The control panel of a household water softener needs its right-hand group of keys: two single keys and one double up/down key. Wet or salty fingers press them.

Datum: centre of the lower single key, on the faceplate's back face; x right, y up the panel.
- Faceplate 2.5 mm thick, with round openings of 17.6 mm at (0, 0), (0, 21), (23, 13) and (23, 27). The last two run into one another.
- Circuit board 7.2 mm behind the datum face. It has a tactile switch, 5 mm high, behind each of the four centres.
- Clear room between plate and board: x −13 to 40, y −14 to 50.
- The keys must be easy to feel, must not rattle, and must not hold a switch down at rest.
- 60,000 a year.

One silicone moulding does the work of keys, springs and splash guard. It is pressed and cured in a mould parted at the face of its mat.

The mat is 44 × 48 mm and 1.2 mm thick, wider than the openings, so the faceplate traps it. Each key is 17 mm across, which leaves 0.3 mm all round, and 3.5 mm high, so it stands 1 mm proud. The up/down key is one joined shape over two switches, and rocks to either.

Behind each centre a 5 mm plunger ends 2.0 mm behind the plate. The switch tops lie at 2.2 mm, so 0.2 mm stays free at rest. Four 3.4 mm feet at the mat's corners reach the board at 7.2 mm. They hold the mat against the plate, and the rubber between them gives when a key is pressed.

The part in OpenSCAD (millimetres):

```openscad
// Right keypad.
//
// The brief's datum, the centre of the lower single key, is at (40, 52, 0) here;
// z points out of the panel, toward the user.

$fn = 96;

DRAFT = 0.6;
RIGHT_KEYS = [[40, 73, 17], [40, 52, 17], [63, 79, 17], [63, 65, 17]]; // x, y, diameter
FACE_T = 2.5;
MAT_T = 1.2;
BOARD_GAP = 7.2;
SWITCH_H = 5;
eps = 0.01;

// A post, d across at z0, that tapers down toward z1.
module pin(d, z0, z1, at = [0, 0], draft = DRAFT) {
    translate([at.x, at.y, z1])
        cylinder(
            h = z0 - z1 + eps,
            r1 = d / 2 - (z0 - z1) * tan(draft),
            r2 = d / 2 + eps * tan(draft)
        );
}

keys = RIGHT_KEYS;

x_min = min([for (k = keys) k[0] - k[2] / 2]) - 2;
x_max = max([for (k = keys) k[0] + k[2] / 2]) + 2;
y_min = min([for (k = keys) k[1] - k[2] / 2]) - 2;
y_max = max([for (k = keys) k[1] + k[2] / 2]) + 2;

// The mat, with rounded corners and drafted sides.
module pad() {
    hull()
        for (x = [x_min + 2, x_max - 2], y = [y_min + 2, y_max - 2])
            translate([x, y, -MAT_T])
                cylinder(h = MAT_T, r1 = 2 - MAT_T * tan(DRAFT), r2 = 2);
}

union() {
    pad();
    for (k = keys) {
        translate([k[0], k[1], -eps])
            cylinder(h = FACE_T + 1 + eps, d = k[2]);
        pin(5, -MAT_T, SWITCH_H + 0.2 - BOARD_GAP, [k[0], k[1]]);
    }
    for (x = [x_min + 2, x_max - 2], y = [y_min + 2, y_max - 2])
        pin(3.4, -MAT_T, -BOARD_GAP, [x, y]);
}
```
